An enclosed crane slewing drive, 600 a year, outdoors at -20 to +70 °C, needs a fixed, greased inner race for 46 balls of 20 mm on a 340 mm circle, carrying 60 kNm of tilt, 950 kN axially or 300 kN radially, each alone and static. Heights count from its seat on the housing, where a 324.1 mm register 3 mm deep centres it: balls at 26 mm, and faces for seal lips near 165 mm radius at 9 mm (facing down) and 43 mm (facing up). A 295 mm circle takes M16 chassis bolts every 15° from 0° except at 180°, where a 12 mm pin locks the 21.95 mm radial plug that closes the balls' entry, and four M8 housing screws every 90° from 22.5°; a 343 mm gear bore turns outside, and two M10x1 nipples, 15 mm tall with caps, must leave a 210 mm passage.

The axial load is the worst for a ball: 950 kN / (46 × sin 45°) = 29 kN. The groove has two arcs of 10.6 mm radius that touch each ball at 45°, so one row takes thrust both ways, tilt and radial force.

A rolled ring of 42CrMo4 is turned, drilled and tapped. Its raceway is induction hardened, then ground with the pilot and seat. The M16 threads reach a radius of 155.5 mm and the groove's bottom lies at 159.8 mm. Only 4.3 mm separates them, so the hard skin must be shallower than that to leave the threads soft.

The 265 mm bore leaves 7 mm of metal inside the threads, and 235 mm between the nipple caps. Outside, 337 mm clears the gear bore by 3 mm. The step down to the 324 mm pilot gives the lower lip its face.

Balls enter through a 22 mm hole at 180°, clear of the chassis bolts.

The model, in OpenSCAD:

```openscad
// Inner ring. z = 0 is the housing's base face, 20 mm below the ring's seat.

$fn = 96;
RING_FN = 240;
ARCH_STEPS = 12;
eps = 0.1;

SEAT_Z = 20;
REBATE_Z = 29;
BALL_Z = 46;
INNER_Z = 63;
BORE_R = 132.5;
INNER_R = 168.5;
EDGE = 1;
RACE_R = 170;
BALL_D = 20;
ARCH_R = 10.6;
RACE_PLAY = 0.02;
PLUG_D = 22;
PLUG_ANGLE = 180;
PIN_D = 12;
PILOT_R = 162;
BOLT_D = 16;
BASE_PCR = 147.5;
BASE_HOLES = 24;
BASE_ANGLES = [for (a = [0 : 360 / BASE_HOLES : 359]) if (a != PLUG_ANGLE) a];
RING_SCREW_CLEAR = 9;
RING_SCREW_BORE = 15;
INNER_SCREWS = 4;
INNER_SCREW_START = 22.5;
INNER_SCREW_SINK = 21;
NIPPLE_D = 10;
NIPPLE_TAP = 7.5;
NIPPLE_DRILLED = 13;
GREASE_WAY = 4;
BORE_NIPPLE_ANGLES = [52.5, 232.5];

function polar(r, angle) = [r * cos(angle), r * sin(angle)];

// A place on a bore of the rings; its z points away from the slewing axis.
module radial(r, angle, z) {
    rotate([0, 0, angle]) translate([r, 0, z]) rotate([0, 90, 0]) children();
}

// A stepped hole up from z = 0; each step is a diameter and a depth.
module drilled(steps) {
    for (step = steps) cylinder(d = step[0], h = step[1]);
}

module nipple_hole(way) {
    drilled([[NIPPLE_D, NIPPLE_TAP], [NIPPLE_D - 1, NIPPLE_DRILLED], [GREASE_WAY, way]]);
}

// A hole through the full width of the ring.
module through_hole(d, angle) {
    translate([each polar(BASE_PCR, angle), SEAT_Z - eps])
        cylinder(d = d, h = width + 2 * eps);
}

ARCH_OFFSET = (ARCH_R - BALL_D / 2 - RACE_PLAY) * sqrt(0.5);

// The room that the balls run in: four arcs, which touch a ball at 45 degrees.
module raceway(radius = ARCH_R) {
    lean = asin(ARCH_OFFSET / radius);
    translate([RACE_R, BALL_Z])
        polygon([
            for (a = [0 : 90 : 270], i = [0 : ARCH_STEPS - 1])
                polar(ARCH_OFFSET * sqrt(2), a + 225)
                + polar(radius, a + lean + (90 - 2 * lean) * i / ARCH_STEPS)
        ]);
}

INNER_BORE = [
    [BORE_R + EDGE, INNER_Z],
    [BORE_R, INNER_Z - EDGE],
    [BORE_R, SEAT_Z + EDGE],
    [BORE_R + EDGE, SEAT_Z]
];
INNER_OUTSIDE = [
    [PILOT_R - EDGE / 2, SEAT_Z],
    [PILOT_R, SEAT_Z + EDGE / 2],
    [PILOT_R, REBATE_Z],
    [INNER_R - EDGE, REBATE_Z],
    [INNER_R, REBATE_Z + EDGE],
    [INNER_R, INNER_Z - EDGE],
    [INNER_R - EDGE, INNER_Z]
];
INNER_SECTION = concat(INNER_OUTSIDE, INNER_BORE);

width = INNER_Z - SEAT_Z;

difference() {
    rotate_extrude($fn = RING_FN)
        difference() {
            polygon(INNER_SECTION);
            raceway();
        }

    for (angle = BASE_ANGLES) through_hole(BOLT_D, angle);

    for (i = [0 : INNER_SCREWS - 1]) {
        angle = INNER_SCREW_START + i * 360 / INNER_SCREWS;
        through_hole(RING_SCREW_CLEAR, angle);
        translate([each polar(BASE_PCR, angle), INNER_Z - INNER_SCREW_SINK])
            cylinder(d = RING_SCREW_BORE, h = INNER_SCREW_SINK + eps);
    }

    radial(BORE_R - 1, PLUG_ANGLE, BALL_Z)
        cylinder(d = PLUG_D, h = RACE_R - BORE_R + 1);
    through_hole(PIN_D, PLUG_ANGLE);

    for (angle = BORE_NIPPLE_ANGLES)
        radial(BORE_R - 0.2, angle, BALL_Z) nipple_hole(RACE_R - BORE_R);
}
```
